Under each end of a pool cleaner, midway between the wheels, a roller has to meet ridges and drain covers before the shell grounds. Its axis is 19 mm above the pool floor; the shell there comes down to 11 mm.

Measure from the roller's centre. The shell gives it a slot 9 mm wide and 33 mm long, with its ceiling 16.5 mm up; at axis height the slot is 9.6 mm wide. A cross groove 4.4 mm wide, 32 mm long and open below takes the axle. Two screw heads, 10 mm across, half cover it at 12 mm to each side, 2.2 mm under the axis.

If the cleaner is set down full of water on an edge, one roller takes 75 N. It runs in sandy water, ungreased. We need 100,000 a year.

Roller and axle are one moulding, so no pin can rust or work loose. PP runs wet against the shell without grease.

The roller is 30 mm across, which puts its lowest point 4 mm above the pool floor, 7 mm below the shell. It is 8 mm wide and so clears the slot. Its trunnions are 4 mm thick in the 4.4 mm groove, and reach 15.6 mm from the centre, past the middle of the screw heads that hold them.

At 75 N each trunnion carries 37.5 N about 3.9 mm from the web: 37.5 x 3.9 / 6.3 mm³ is 23 MPa. That is under PP's yield of about 30, for a brief load.

A 1.8 mm web joins the axle to a rim under 3 mm thick, which keeps sink small. The solid axle, 4 mm thick, may still sink a little; that only adds to its 0.4 mm of play in the groove. Everything tapers away from the middle plane, where the mould parts.

The model, in build123d:

```python
"""Guide roller. Its origin is the roller's centre; the axle, level in the cleaner, stands along z here."""

from build123d import *

TRUNNION_R = 2
ROLLER_R = 15
ROLLER_W = 8
ROLLER_SCREW_Y = 12

half = ROLLER_W / 2
with BuildPart() as part:
    with BuildSketch(Plane.XZ):
        Polygon((0, 0), (ROLLER_R, 0), (ROLLER_R - 0.2, half - 1), (ROLLER_R - 1.2, half), (ROLLER_R - 2.6, half), (ROLLER_R - 2.9, 0.9), (TRUNNION_R, 0.9), (TRUNNION_R - 0.13, ROLLER_SCREW_Y + 3.2), (TRUNNION_R - 0.5, ROLLER_SCREW_Y + 3.6), (0, ROLLER_SCREW_Y + 3.6), align=None)
    revolve(axis=Axis.Z)
    mirror(about=Plane.XY)

result = part.part
```
